- Backbone of a powered prosthetic hand; takes the fingers' load to the wrist. 500 a year.
- Datum: wrist axis at the palm's foot; x to the thumb, y to the back, z to the knuckles (mm).
- Wrist plate, z 1.5: four M3 screws at (±8.7, ±5); 8 mm cable way on the axis.
- Knuckle bar, z 54: M2.5 screws at x 16.8, 0.2, -16.5, y 7.6; 1.5 mm pin at (0, 12.5).
- Four finger drives in front, 12.4 wide, backs at y 7.7, at x 25, 8.5, -8.1, -24.8 (z 54), fanned 1, -2, -5, -8°.
- Thumb yoke, face y 8: M2.5 at x 18, z 14.8 and 23; tilts -1 to 7° about the lower, plus being top toward -x.
- Behind, (x, z): drive boards, M1.6 at (±7.5 and ±22.3, 35.6); main board, M2 at (-19.5, 15), (15, 8.4), with leads to the front; back shell, M2 at (±14.2, 27.7), (±15.4, 51.6).
- Palm shell: M2 at (-22, 19.5), (4.5, 26).
- Thumb's drive board, over the foot on a 2.5 mm spacer: M1.6 thread at (2.1, -8.6).
- Vibration motor, a disc 8 x 3 mm: glued to a flat at x -18 that faces -x, centred on y 3, z 11.5.
- Load: 441 N along +z, at y -27.

Everything hangs on a 2.5 mm web between drives and boards. The leads need a 25 x 14 mm window in it, which leaves about 20 mm of width at its foot. The load acts 36 mm in front of the web, so that strip alone would see 441 x 36 / 21 mm³, over 700 MPa, and no aluminium I would use here carries that.

So a keel rises from the foot to the bar, in the gap between the ring and little fingers' drives. It is only 2.3 mm wide at its narrowest, but with the web 12.3 mm deep. I still expect close to 300 MPa, which calls for 7075-T6, milled from front and back.

Ribs between the motors give the bar's screws their 6 mm of thread. Three ledges behind support the bar when the load tips it. Boards stand on 1 mm bosses, and pegs between the drive boards stop them turning. The upper yoke hole is a slot for the tilt, and the foot slopes down 0.8 mm under the tilted yoke.

CAD program (build123d, mm):

```python
"""Chassis."""

import math
from functools import cache
from build123d import *

FINGERS = {"index": (25.5, 79.5, 1, "long", 87), "middle": (7.5, 84, -2, "long", 87),
           "ring": (-10.5, 81, -5, "long", 83), "little": (-28, 77, -8, "short", 86)}
SWING_AT = (18, -7)
THUMB_SETTING = (-1, 7)                       # the fitter tilts its yoke, from meeting the index to meeting two fingers
HOUSING_HALF = 6.2
DOWEL_D = 1.5
DOWEL_L = 5
DOWEL_PROUD = 1.5
LOW_SCREWS, HIGH_SCREWS = ([(-x, z), (x, z)] for x, z in ((14.2, 27.7), (15.4, 51.6)))   # of the back shell
PALM_POSTS = [(-22, 19.5), (4.5, 26)]
BAR_UNDER = 54
BAR_SCREW_Y = 7.6
BAR_DOWEL = (0, 12.5)
FOOT_Z, FOOT_TOP, FOOT_HALF, FOOT_FRONT = 1.5, 5, 13, -13.3
WEB_FRONT, WEB_BACK, SPINE_FRONT, CHANNEL_HALF, CORNER_R = 8, 10.5, 4.7, 5.6, 2.5
WEB_EDGE = [(16.5, FOOT_Z), (22, 8.5), (28, 24), (28, BAR_UNDER)]
LEDGE_Y, LEDGE_W, LEDGE_Z, LEDGE_THREAD = 15, 6.2, 49.3, 3.5
WINDOW = (-12.5, 12.5, 8, 22)
GUSSET_X, GUSSET_FRONT, GUSSET_R, KEEL_FROM, KEEL_GAP, SPINE_FROM = (-18, -15), -1.8, 3.2, 31, 0.3, 30.4
LUG_Z = (5.4, 8.5, 21, 25.4)
DETENT_Z = (LUG_Z[1] + LUG_Z[2]) / 2
YOKE_SCREWS = (DETENT_Z, 23)
BOARD_THREAD = 4.6
CABLE_HOLE = 8
YOKE_DIP = 0.8                     # the foot slopes away under the tilted yoke
BOARD_Y, BOARD_T, BOARD_BOSS_D, RELIEF = 11.5, 0.8, 4.4, (9.6, 3.4, 1)
MAIN_Z = 4
MAIN_SCREWS = [(-19.5, 11), (15, 4.4)]
DRIVER_SIZE, DRIVER_SCREW, DRIVER_LEADS = (13.5, 18.7), (0, 5.4), 1.6
DRIVER_X, DRIVER_Z, THUMB_DRIVER_AT = {"index": 22.3, "middle": 7.5, "ring": -7.5, "little": -22.3}, 30.2, (7.5, -8.6, 7.5)
PEG_Z = (40.5, 43.5)               # pegs between the drive boards keep them from turning
COUPLING_PCD = 20
PITCH = {1.6: 0.35, 2: 0.4, 2.5: 0.45, 3: 0.5, 4: 0.7, 5: 0.8}
CLEAR = {1.6: 1.8, 2: 2.2, 2.5: 2.7, 3: 3.4, 4: 4.5}
CUT = Mode.SUBTRACT
SIDE = Plane.YZ
FRONT = Plane.XZ
Y = Vector(0, 1, 0)
Z = Vector(0, 0, 1)


def polar(r, angle, about=(0, 0)):
    return about[0] + r * math.cos(math.radians(angle)), about[1] + r * math.sin(math.radians(angle))


def bearing(a, b):
    return math.degrees(math.atan2(b[1] - a[1], b[0] - a[0]))


def closed(runs):
    """A face from points and three-point arcs, joined by lines."""
    edges = []
    for run, after in zip(runs, runs[1:] + runs[:1]):
        if len(run) == 3:
            edges.append(Edge.make_three_point_arc(*run))
        if math.dist(run[-1], after[0]) > 1e-6:
            edges.append(Edge.make_line(run[-1], after[0]))
    return Face(Wire(edges))


def outline(*corners):
    """A sketch through corners (x, y) or (x, y, radius)."""
    runs = []
    for before, corner, after in zip(corners[-1:] + corners[:-1], corners, corners[1:] + corners[:1]):
        at, r = corner[:2], corner[2] if len(corner) > 2 else 0
        a, b = bearing(at, before), bearing(at, after)
        half = ((b - a + 180) % 360 - 180) / 2
        leg, rise = r / abs(math.tan(math.radians(half))), r / abs(math.sin(math.radians(half))) - r
        runs.append([polar(leg, a, at), polar(rise, a + half, at), polar(leg, b, at)] if r else [at])
    return closed(runs)


def belt(*discs):
    """A sketch drawn tight round discs (x, y, radius), anticlockwise; a negative radius is a hollow."""
    ways = [bearing(a, b) + math.degrees(math.asin((a[2] - b[2]) / math.dist(a[:2], b[:2]))) for a, b in zip(discs, discs[1:] + discs[:1])]
    runs = []
    for (x, y, r), come, go in zip(discs, ways[-1:] + ways[:-1], ways):
        sweep = (go - come) % 360 - (360 if r < 0 else 0)
        runs.append([polar(r, come - 90 + sweep * k / 2, (x, y)) for k in range(3)] if r else [(x, y)])
    return closed(runs)


def rect(x0, x1, y0, y1, r=0):
    return outline((x0, y0, r), (x1, y0, r), (x1, y1, r), (x0, y1, r))


def mirrored(*corners):
    """The corners of one side, and back down the other."""
    return [*corners, *((-c[0], *c[1:]) for c in reversed(corners))]


def pad(sketch, plane, start, end, mode=Mode.ADD):
    """Extrudes a sketch between two offsets of a plane."""
    extrude(plane.offset(start) * sketch, amount=end - start, dir=plane.z_dir, mode=mode)


def lathe(*corners, mode=Mode.ADD, at=Location()):
    """Revolves corners (radius, z) about z."""
    revolve(at * (FRONT * outline(*corners)), Axis.Z.located(at), mode=mode)


def rod(at, way, d, length, mode=Mode.ADD):
    add(Solid.make_cylinder(d / 2, length, Plane(origin=at, z_dir=way)), mode=mode)


def hole(at, way, d, depth):
    rod(at, way, d, depth, CUT)


def cone(at, way, d0, d1, length):
    return Solid.make_cone(d0 / 2, d1 / 2, length, Plane(origin=at, z_dir=way))


def tapped(at, way, d, depth):
    """A blind thread, drilled two pitches deeper."""
    r, floor = (d - PITCH[d]) / 2, depth + 2 * PITCH[d]
    lathe((0, 0), (d / 2, 0), (d / 2, depth), (r, depth), (r, floor), (0, floor + 0.6 * r), mode=CUT, at=Location(Plane(origin=at, z_dir=way)))


def point(frame, *at):
    return (frame * Pos(*at)).position


def finger_x(name, z, offset=0):
    """Where a line beside a finger's axis is at height z."""
    x, top, fan = FINGERS[name][:3]
    return x + offset / math.cos(math.radians(fan)) + (z - top) * math.tan(math.radians(fan))


NEIGHBOURS = list(zip(list(FINGERS)[1:], FINGERS))   # left and right of each gap
BAR_SCREWS = [((finger_x(a, BAR_UNDER) + finger_x(b, BAR_UNDER)) / 2, BAR_SCREW_Y) for a, b in NEIGHBOURS]
WRIST_SCREWS = [polar(COUPLING_PCD / 2, a) for a in (30, 150, 210, 330)]
BOARD_SCREWS = [*((x + DRIVER_SCREW[0], DRIVER_Z + DRIVER_SCREW[1], 1.6) for x in DRIVER_X.values()), *((x, MAIN_Z + z, 2) for x, z in MAIN_SCREWS)]
YOKE_SLOT = [(SWING_AT[0] - (YOKE_SCREWS[1] - YOKE_SCREWS[0]) * math.sin(math.radians(a)), YOKE_SCREWS[1]) for a in THUMB_SETTING[::-1]]   # its ends
THUMB_DRIVER = Pos(*THUMB_DRIVER_AT) * Rot(0, 0, 90)
THUMB_DRIVER_SCREW = tuple(point(THUMB_DRIVER, *DRIVER_SCREW, 0))[:2]


def chassis_front():
    return outline(*mirrored(*WEB_EDGE))


def chassis_foot():
    return rect(-FOOT_HALF, FOOT_HALF, FOOT_Z, FOOT_TOP)


def chassis_heel():
    """The foot's full width, and the keel that rises from it, between two drives, to the knuckle bar; it carries the hook load."""
    (x0, x1), half, (a, b) = GUSSET_X, WEB_EDGE[0][0], NEIGHBOURS[-1]
    left, right = ([(finger_x(name, z, side * (HOUSING_HALF + KEEL_GAP)), z) for z in (KEEL_FROM, BAR_UNDER)] for name, side in ((a, 1), (b, -1)))
    return outline((-half, FOOT_Z), (half, FOOT_Z), (half, FOOT_TOP - YOKE_DIP), (FOOT_HALF, FOOT_TOP), (x1, FOOT_TOP, GUSSET_R), *right, left[1], (*left[0], 7), (x0, WINDOW[3] - 4), (x0, FOOT_TOP - 1))


def chassis_window():
    return rect(*WINDOW, CORNER_R)


def chassis_spines():
    """Ribs between the motors; the knuckle bar is screwed to their ends."""
    return [outline(*((finger_x(a, z, CHANNEL_HALF), z) for z in (BAR_UNDER, SPINE_FROM)), *((finger_x(b, z, -CHANNEL_HALF), z) for z in (SPINE_FROM, BAR_UNDER))) for a, b in NEIGHBOURS]


def chassis_ledges():
    """The knuckle bar leans on them when a load hangs in the fingers."""
    return [rect(x - LEDGE_W / 2, x + LEDGE_W / 2, LEDGE_Z, BAR_UNDER) for x in (0, *(x for x, _ in HIGH_SCREWS))]


def chassis_pegs():
    places, half = sorted(DRIVER_X.values()), DRIVER_SIZE[0] / 2 + 0.1
    return [rect(left + half, right - half, *PEG_Z) for left, right in zip(places, places[1:])]


def yoke_slot():
    return belt(*((*end, CLEAR[2.5] / 2) for end in YOKE_SLOT))


def chassis_reliefs():
    """Under the soldered ends of each drive board's lead."""
    (w, h, _), z = RELIEF, DRIVER_Z + DRIVER_LEADS
    return [belt(*((x + side * (w - h) / 2, z - 0.3, h / 2) for side in (-1, 1))) for x in DRIVER_X.values()]


@cache
def make_chassis():
    """A ribbed web behind the drives, on a foot; the boards stand on its back."""
    with BuildPart() as part:
        pad(chassis_front(), FRONT, -WEB_BACK, -WEB_FRONT)
        for spine in chassis_spines():
            pad(spine, FRONT, -WEB_FRONT, -SPINE_FRONT)
        pad(chassis_heel(), FRONT, -WEB_FRONT, -GUSSET_FRONT)
        pad(chassis_foot(), FRONT, -GUSSET_FRONT, -FOOT_FRONT)
        pad(chassis_window(), FRONT, -WEB_BACK, -WEB_FRONT, CUT)
        for relief in chassis_reliefs():
            pad(relief, FRONT, -WEB_BACK, RELIEF[2] - WEB_BACK, CUT)
        for bx, bz, d in BOARD_SCREWS:
            rod((bx, WEB_BACK, bz), Y, BOARD_BOSS_D, BOARD_Y - WEB_BACK)
            tapped((bx, BOARD_Y, bz), -Y, d, BOARD_THREAD)
        for peg in chassis_pegs():
            pad(peg, FRONT, -BOARD_Y - BOARD_T, -WEB_BACK)
        for sx, sz in LOW_SCREWS + PALM_POSTS:
            tapped((sx, WEB_BACK, sz), -Y, 2, LEDGE_THREAD)
        for ledge in chassis_ledges():
            pad(ledge, FRONT, -LEDGE_Y, -WEB_BACK)
        for sx, sz in HIGH_SCREWS:
            tapped((sx, LEDGE_Y, sz), -Y, 2, LEDGE_THREAD)
        for at in BAR_SCREWS:
            tapped((*at, BAR_UNDER), -Z, 2.5, 6)
        hole((*BAR_DOWEL, BAR_UNDER), -Z, DOWEL_D, DOWEL_L - DOWEL_PROUD)
        for at in WRIST_SCREWS:
            hole((*at, FOOT_Z), Z, CLEAR[3], FOOT_TOP - FOOT_Z)
        hole((0, 0, FOOT_Z), Z, CABLE_HOLE, FOOT_TOP - FOOT_Z)
        hole((*THUMB_DRIVER_SCREW, FOOT_Z), Z, 1.6, FOOT_TOP - FOOT_Z)
        x, (low, high), (across, deep, _) = SWING_AT[0], YOKE_SCREWS, HEADS["ISO10642"][2.5]
        hole((x, WEB_BACK, low), -Y, CLEAR[2.5], WEB_BACK - WEB_FRONT)
        pad(yoke_slot(), FRONT, -WEB_BACK, -WEB_FRONT, CUT)
        pad(outline((WEB_BACK, high - across / 2), (WEB_BACK, high + across / 2), (WEB_BACK - deep, high + 1.25), (WEB_BACK - deep, high - 1.25)), SIDE, *(end for end, _ in YOKE_SLOT), CUT)
        for cx, cz in ((x, low), *YOKE_SLOT):
            add(cone((cx, WEB_BACK, cz), -Y, across, 2.5, deep), mode=CUT)
    return part.part


HEADS = {"ISO4762": {1.6: (3, 1.6, 1.5), 2: (3.8, 2, 1.5), 2.5: (4.5, 2.5, 2)}, "ISO7380": {3: (5.7, 1.65, 2), 4: (7.6, 2.2, 2.5), 5: (9.5, 2.75, 3)},
         "ISO7045": {1.6: (3.2, 1.3, 0), 2: (4, 1.6, 0)}, "ISO10642": {2: (4.48, 1.24, 1.3), 2.5: (5.6, 1.55, 1.5)}}   # across, high, key

result = make_chassis()
```
